The part connects a vacuum gauge to the user's pipe and carries the whole gauge. Depths are measured from the seal face.

- User's side: ISO 2861 KF16, 30 mm outside, 3 mm rim, 15° back taper, recess 17.2 × 2.5 mm for the centring ring.
- Gauge side: a stainless port tube, 12.7 mm outside and 9.5 inside, meets it at depth 18.5. The tube has a spigot 10.95 mm across and 0.5 long. The joint is permanent and may leave no crevice toward the vacuum.
- A thin screen cup, 10.08 mm outside and 5 long, is pushed in from the seal face after that joint is made. Its floor lies at depth 15, and it must not travel on into the gauge.
- The clamp needs the space round the neck up to depth 25.
- Load: 150 N sideways, 90 mm from the seal face.
- Helium leakage below 1e-8 mbar·l/s; bake at 85 °C.
- 3,000 a year.

All surfaces are round about one axis, so I turn the part from 304 bar, which welds to the stainless tube. Cutting seal face and recess in one chucking keeps them true to each other.

Behind the standard rim the neck is 12.7 mm, the same as the tube, with a 0.8 mm radius where it meets the taper. The bore is 9.5 mm, so both sides of the weld have like walls. An 11 mm step, 0.5 deep, centres the tube's spigot; the weld melts through it and leaves no crevice.

From the seal face to depth 15 the bore is opened to 10 mm. The cup presses in there with 0.08 mm of interference and cannot pass the 9.5 mm bore behind. This makes the neck weakest just above the taper, 84 mm from the load: 150 × 84 / 124 mm³ = 102 MPa, against a yield near 205. Seal-face edges are broken by 0.2 mm.

CAD program (build123d, mm):

```python
"""Flange. KF16 flange with its weld neck; the seal face is z = 0."""

from math import radians, tan
from build123d import *

PORT_D = 12.7
FLANGE_L = 18.5
KF_D, KF_RIM, KF_TAPER, KF_RECESS_D, KF_RECESS_DEEP = 30, 3, 15, 17.2, 2.5
KF_CONE = (KF_D - PORT_D) / 2 * tan(radians(KF_TAPER))
FLANGE_BORE, NECK_R, EDGE_BREAK = 9.5, 0.8, 0.2
STEP_D = 11
STEP_L = 0.5
SCREEN_SEAT_D, SCREEN_SEAT_DEEP = 10, 15  # from the seal face

with BuildPart() as flange:
    with BuildSketch(Plane.XZ) as half:
        Polygon((0, 0), (KF_D / 2, 0), (KF_D / 2, KF_RIM), (PORT_D / 2, KF_RIM + KF_CONE),
                (PORT_D / 2, FLANGE_L), (0, FLANGE_L), align=None)
        fillet(half.vertices().group_by(Axis.Y)[2], NECK_R)
    revolve(axis=Axis.Z)
    with Locations(Plane.YX):
        CounterBoreHole(FLANGE_BORE / 2, KF_RECESS_D / 2, KF_RECESS_DEEP)
        Hole(SCREEN_SEAT_D / 2, SCREEN_SEAT_DEEP)
    rims = flange.edges().filter_by(GeomType.CIRCLE).group_by(Axis.Z)
    chamfer([*rims[0], rims[1].sort_by(SortBy.RADIUS)[0], rims[-1].sort_by(SortBy.RADIUS)[-1]], EDGE_BREAK)
    with Locations((0, 0, FLANGE_L)):
        Hole(STEP_D / 2, STEP_L)

result = flange.part
```
